On the left flank of a robotic mower, front and rear body mouldings meet in an upright seam, and a pod over that seam has to hold an ultrasonic sensor that looks outward and about 14° upward. Taking the seam at a height of 335 mm as the datum, the wall is flat above −19 mm and steps out 20.4 mm below it, and both levels lean in by 1.5° toward the top; 4.8 × 16 mm tapping screws come from inside through the 3 mm walls at 60 mm ahead and 25 mm astern, and the sensor's lead through a 10 mm hole 54 mm astern. The sensor has a 16 mm threaded barrel 14 mm long, a 20 mm bezel and a nut of 19 mm across flats. The hood's edge lies 20 mm above the datum; sun and hose water reach the pod, and 1,500 are needed a year.

ASA keeps its colour and toughness in the sun, and a moulded shell gives the hollow that the sensor and its nut need. The shell is 160 mm long and 35 mm deep with 2.5 mm walls. It reaches from 18 mm above the datum, just under the hood, to 76 mm below. Its back is stepped by 21 mm to follow both levels of the wall: it rests on the upper one and stands 0.6 mm clear of the lower.

Two 9 mm bosses take the hidden screws. One screw holds the front body and the other the rear, so the pod also ties the seam together.

The rear part of the face is cut back to a sloping facet that falls 10 mm over 46 mm of height. That tilts the sensor 12.3° up from square to the wall; with the wall's lean of 1.5° it looks 13.8° upward, its bezel flat on the surface. At the sensor the facet stands 29 mm off the wall, room for the barrel and its lead. The 16.5 mm hole is drilled in a jig after moulding, because its axis is tilted from the mould's pull.

CAD program (CadQuery, mm):

```python
"""Left sensor block. Side pod over the seam of the skirts. Drawn for the left wall: x astern, y up, z outward."""

from math import cos, radians, tan
import cadquery as cq

THIN_WALL = 2.5
BIG_BOSS = (9, 3.8)
SENSOR_PLAY = 0.5  # round a threaded barrel
LEDGE_Z = 316
BLOCK_X, BLOCK_Z, BLOCK_D = (-170, -10), (259, 353), 35
SONAR_D = 16


def boss(size, tip, root, draft=0.55):
    """A moulded post, size[0] across at its tip and wider toward its root, with a bore of size[1]."""
    d, bore = size
    lean = abs(root - tip) * tan(radians(draft))
    profile = [(bore / 2, tip), (d / 2, tip), (d / 2 + lean, root), (bore / 2 - lean, root)]
    return cq.Workplane("XZ").polyline(profile).close().revolve(360, (0, 0, 0), (0, 1, 0))


BLOCK_SCREWS = [(-60, 0), (25, 0)]
BLOCK_SONAR_X = 54
BLOCK_FACET = cq.Plane(origin=(10, -28, BLOCK_D), xDir=(1, 0, 0), normal=(0, 10, 46))

half, low, high, step = (BLOCK_X[1] - BLOCK_X[0]) / 2, BLOCK_Z[0] - 335, BLOCK_Z[1] - 335, LEDGE_Z - 335


def form(inset):
    """The block with its edges rounded; with an inset, the room inside a wall of that thickness."""
    shrink = 2 * inset / cos(radians(2))
    block = (
        cq.Workplane("XY")
        .center(0, (low + high) / 2)
        .rect(2 * half - shrink, high - low - shrink)
        .extrude(BLOCK_D - inset, taper=2)
        .edges("not <Z")
        .fillet(7 - inset)
    )
    above_facet = cq.Workplane(BLOCK_FACET).workplane(offset=-inset).rect(400, 400).extrude(100)
    scoop = (
        cq.Workplane("XY")
        .workplane(offset=10)
        .polyline([(-3 - inset, -40), (100, -40), (100, 40), (16 - inset, 40)])
        .close()
        .extrude(40, taper=-2)
        .intersect(above_facet)
    )
    return block.cut(scoop)


room = form(THIN_WALL)
for x, y in BLOCK_SCREWS:
    room = room.cut(boss(BIG_BOSS, 0, BLOCK_D).translate((x, y, 0)))

skirt = (
    cq.Workplane("YZ")
    .polyline([(-100, 0), (step + 2, 0), (step + 1, 21), (-100, 21)])
    .close()
    .extrude(100, both=True)
)

sonar = (
    cq.Workplane(
        cq.Plane(
            origin=(BLOCK_SONAR_X, 0, BLOCK_D - 28 * 10 / 46),
            xDir=(1, 0, 0),
            normal=BLOCK_FACET.zDir,
        )
    )
    .workplane(offset=-4)
    .circle((SONAR_D + SENSOR_PLAY) / 2)
    .extrude(5)
)

result = form(0).cut(skirt).cut(room).cut(sonar)
```
